This cover closes the ram's channel in a hand press and backs up the ram's guide.

- Datum: centre of the head's flat front face, 46 mm wide and 68 high, with a channel 19.1 mm wide down its middle.
- Fixing points: four M6 tapped holes, 33 mm apart across and 54 mm up.
- Wear plate: 18 x 44 x 4 mm with 4 mm corners, centred. It lies on the ram, whose face is 2.5 mm behind the datum face, and must be kept from sliding out with the ram.
- Two M6 screws with lock nuts, 24 mm apart up the centre line, press on the wear plate. Users reset them as it wears.
- Load: up to 2.2 kN forward, mostly at the lower screw.
- Dry workshop, 2,000 a year.

The plate is a short beam between its screws. I make it in sand-cast iron, faced on both sides, then pocketed, drilled, tapped and painted.

- It measures 46 x 67 mm, to match the head, and is 12 mm thick.
- The wear plate stands 1.5 mm in front of the head's face. A pocket 2 mm deep traps its edges and leaves 0.5 mm behind it for adjustment. It is 0.3 mm larger all round.
- That leaves 10 mm of iron for the two M6 adjusting threads.
- Bending is low. With the whole load at the lower adjusting screw, 15 mm from the lower fixing screws and 39 mm from the upper ones, it is 2,200 x 15 x 39 / 54 = 24 N m on 10 mm of thickness and 40 mm of net width, about 36 MPa.
- The four 6.6 mm holes clear the M6 screws.
- The sides have 1.5° of draft, and the outer edges are rounded to 2 mm for the mould and the hand.

The part in CadQuery (millimetres):

```python
"""Front plate."""

import cadquery as cq

DRAFT = 1.5
HEAD_W = 46
PLATE_T, PLATE_H, PLATE_CORNER_R, PLATE_EDGE_R = 12, 67, 4, 2
BOLT_PITCH_Y, BOLT_PITCH_Z, ADJUSTER_PITCH = 33, 54, 24
GIB_W = 18
GIB_L = 44
GIB_R = 4
POCKET_PLAY = 0.3
POCKET_DEPTH = 2
M6 = 6
M6_CLEAR = 6.6


def make_plate_blank():
    """The front plate as faced, before its pocket and holes, standing on its inner face."""
    outline = cq.Sketch().rect(HEAD_W, PLATE_H).vertices().fillet(PLATE_CORNER_R)
    return (
        cq.Workplane("XY")
        .placeSketch(outline)
        .extrude(PLATE_T, taper=DRAFT)
        .faces(">Z")
        .edges()
        .fillet(PLATE_EDGE_R)
    )


pocket = (
    cq.Workplane("XY")
    .rect(GIB_W + 2 * POCKET_PLAY, GIB_L + 2 * POCKET_PLAY)
    .extrude(POCKET_DEPTH)
    .edges("|Z")
    .fillet(GIB_R + POCKET_PLAY)
)

plate = (
    make_plate_blank()
    .cut(pocket)
    .faces(">Z")
    .workplane(origin=(0, 0, 0))
    .rarray(BOLT_PITCH_Y, BOLT_PITCH_Z, 2, 2)
    .hole(M6_CLEAR)
    .faces(">Z")
    .workplane(origin=(0, 0, 0))
    .pushPoints([(0, -ADJUSTER_PITCH / 2), (0, ADJUSTER_PITCH / 2)])
    .hole(M6)
)

result = plate
```
